Ten a year are needed of a tray that carries a walking robot's 3.7 kg battery under its belly, guards it, and is what the robot sits on when it lies down. The pack measures 250 × 136 × 108 mm and has four M4 threads in its base at 150 × 90 mm; from the centre of that base, with x forwards, its charge gauge, 27 × 23 mm, is on the right side at x = -20 and 38 mm up, and its sockets are on top near both ends. Two panels above have outer faces 69.5 mm either side of the middle, each with two M4 screws 117 mm above the base, at x = ±70 on the right and ±55 on the left. Sitting down puts 824 N on the underside, and one person must be able to change the pack, always the right way round.

Guarding, hanging and sitting suit one folded piece: 1.52 mm 5052-H32, laser-cut and bent up on four sides, with open corners that need no weld. The end walls are 58 mm high. The long sides rise to 126 mm in 190 mm wide tabs that lie outside the panels.

Each tab has two slots, open at the top and turning 8 mm sideways. The tray is lifted onto four loosened screws and slid home, where it hangs while they are tightened. The slots follow the unequal screw spacing, so it hangs one way round only.

Four bonded rubber skids, 25 mm across and 4 mm thick, take 824 / 4 = 206 N each. They stand 1.8 mm proud of the 2.2 mm heads that hold the pack. Three windows in each tab save weight, and a fourth on the right shows the gauge, and so whether the pack lies the right way round in the tray. Paint protects the outside.

The part in CadQuery (millimetres):

```python
"""Battery tray. Guards the pack and is the body's skid. It is lifted onto four loosened screws and slid home, where it hangs while they are tightened."""

import cadquery as cq

CLEAR = {3: 3.4, 4: 4.5, 5: 5.5, 6: 6.6}
HIP_Z = 375
BATTERY, BATTERY_TOP = (250, 136, 108), HIP_Z - 3
BOX_T = 1.52
BOX_R = 1.6
BOX_L = 190
BOX_SCREW_Z = (HIP_Z + 6, HIP_Z + 97)
BOX_Y = BATTERY[1] / 2
TRAY_Z, TRAY_X, TRAY_Y, TRAY_WALL, TRAY_H = BATTERY_TOP - BATTERY[2], BATTERY[0] / 2 + 2, BOX_Y + BOX_T, 58, 126  # from the top of its floor, inside
TRAY_WINDOWS, GAUGE = [(x, 84, 36, 40) for x in (-62, 0, 62)], (-20, 38, 30, 26)  # x, z, length and height
HOOK_X, HOOK_SLIDE = {-1: 70, 1: 55}, 8  # right and left differ, so that the tray hangs one way round only
PACK_SCREWS = (150, 90)

TRAY_FLAT = [half - BOX_R - BOX_T for half in (TRAY_X, TRAY_Y)]  # half lengths of its bends


def trough(axis, outer, inner):
    """The floor with the two walls that are bent up along the axis."""
    bends = f"|{axis} and <Z"
    hollow = (
        cq.Workplane("XY")
        .box(*inner, TRAY_WALL, centered=(True, True, False))
        .edges(bends)
        .fillet(BOX_R)
    )
    return (
        cq.Workplane("XY", origin=(0, 0, -BOX_T))
        .box(*outer, TRAY_WALL + BOX_T, centered=(True, True, False))
        .edges(bends)
        .fillet(BOX_R + BOX_T)
        .cut(hollow)
    )


tray = trough(
    "X", (2 * TRAY_FLAT[0], 2 * (TRAY_Y + BOX_T)), (2 * TRAY_FLAT[0], 2 * TRAY_Y)
).union(
    trough("Y", (2 * (TRAY_X + BOX_T), 2 * TRAY_FLAT[1]), (2 * TRAY_X, 2 * TRAY_FLAT[1]))
)

for side, hook in HOOK_X.items():
    wall_y = side * (TRAY_Y + BOX_T / 2)
    wall = (
        cq.Workplane("XY", origin=(0, wall_y, TRAY_H - (TRAY_H - 20) / 2))
        .box(BOX_L, BOX_T, TRAY_H - 20)
        .edges("|Y")
        .fillet(3)
    )
    tray = tray.union(wall)

    for x, z, length, height in TRAY_WINDOWS + [GAUGE] * (side < 0):
        window = (
            cq.Workplane("XY", origin=(x, wall_y, z))
            .box(length, 2 * BOX_T, height)
            .edges("|Y")
            .fillet(3)
        )
        tray = tray.cut(window)

    for s in (-1, 1):
        hook_plane = cq.Workplane(
            "XZ", origin=(s * hook - HOOK_SLIDE, wall_y + BOX_T, BOX_SCREW_Z[0] - TRAY_Z)
        )
        entry = hook_plane.rect(CLEAR[4], 20, centered=(True, False)).extrude(2 * BOX_T)
        slide = (
            hook_plane.center(HOOK_SLIDE / 2, 0)
            .slot2D(HOOK_SLIDE + CLEAR[4], CLEAR[4])
            .extrude(2 * BOX_T)
        )
        tray = tray.cut(entry.union(slide))

pack_holes = (
    cq.Workplane("XY", origin=(0, 0, -2 * BOX_T))
    .rect(*PACK_SCREWS, forConstruction=True)
    .vertices()
    .circle(CLEAR[4] / 2)
    .extrude(3 * BOX_T)
)
tray = tray.cut(pack_holes)

result = tray
```
